- Drives one edge of a crawler's rubber belt; a pair shares each shaft.
- Datum: belt's middle plane, measured outward along the shaft.
- Belt: inner face at radius 22.99, with round teeth of 1.8 radius, 16 to a turn, lying from 9.2 to 12.7.
- Shaft end: square of 5.42 from 20.9 to 24.8, tapped M3 for an end screw with a 9 mm washer.
- A fixed seal carrier stands inside: 37.2 across up to 11, then 19 across up to 20.
- The housing ends at 8.5. The side plate starts at 16 and has a 25 mm hole; its outer face is at 27.5.
- Torque: 2.4 N m peak on the shaft, 52 rpm.
- Runs in grit and water.
- Quantity: 120 a year.

The seal carrier sits where a hub would normally be, so the sprocket is a cup that reaches over it. It is turned from 316, gapped on the mill and broached for the square.

The rim runs from 9 to 15.5 mm, which covers the belt's teeth and stays 0.5 mm off both housing and side plate. Its sixteen gaps have a 2.1 mm radius, giving the 1.8 mm rubber teeth 0.3 mm of play for wear and grit. The rim is hollowed to 38 mm, which clears the carrier's flange by 0.4 mm and still leaves 1.9 mm of metal under each gap.

A 4 mm web leads in to a hub 24 mm across, hollowed to 20 mm, which turns in the side plate's hole with 0.5 mm all round. The hub's end wall is 4.1 mm thick and carries the 5.5 mm square. It ends at 25 mm, just past the shaft, so the washer clamps the sprocket and not the shaft's end. The low screw head then stays within the side plate.

CAD program (CadQuery, mm):

```python
"""Sprocket."""

import math
import cadquery as cq

LEAD = 0.4  # lead-in chamfer
EDGE = 0.3  # broken edge
LUG_PITCH = 19
LUGS_ROUND_WHEEL = 8
BELT_T = 2.4
PITCH_R = LUGS_ROUND_WHEEL * LUG_PITCH / math.tau
WHEEL_R = PITCH_R - BELT_T / 2
SHAFT_SHOULDER = 20.9
SHAFT_SQUARE = 5.5
CARRIER_FLANGE = 11
CARRIER_D = 37.2
CARRIER_HUB = 19
SPROCKET_TEETH, SPROCKET_GAP_R = 2 * LUGS_ROUND_WHEEL, 2.1
SPROCKET_IN, SPROCKET_OUT, SPROCKET_END, SPROCKET_HUB, SPROCKET_GAP = 9, 15.5, 25, 24, 0.5

rim, hollow, web = CARRIER_D / 2 + LEAD, CARRIER_HUB / 2 + SPROCKET_GAP, CARRIER_FLANGE + SPROCKET_GAP

gaps = (
    cq.Workplane("XY")
    .polarArray(WHEEL_R, 0, 360, SPROCKET_TEETH)
    .circle(SPROCKET_GAP_R)
    .extrude(SPROCKET_END)
)
bore = cq.Workplane("XY").rect(SHAFT_SQUARE, SHAFT_SQUARE).extrude(SPROCKET_END)

sprocket = (
    cq.Workplane("XZ")
    .polyline([
        (rim, SPROCKET_IN),
        (WHEEL_R - EDGE, SPROCKET_IN), (WHEEL_R, SPROCKET_IN + EDGE),
        (WHEEL_R, SPROCKET_OUT - EDGE), (WHEEL_R - EDGE, SPROCKET_OUT),
        (SPROCKET_HUB / 2, SPROCKET_OUT),
        (SPROCKET_HUB / 2, SPROCKET_END - LEAD), (SPROCKET_HUB / 2 - LEAD, SPROCKET_END),
        (0, SPROCKET_END),
        (0, SHAFT_SHOULDER),
        (hollow, SHAFT_SHOULDER),
        (hollow, web + EDGE), (hollow + EDGE, web),
        (rim, web),
    ])
    .close()
    .revolve(360, (0, 0), (0, 1))
    .cut(gaps)
    .cut(bore)
)

result = sprocket
```
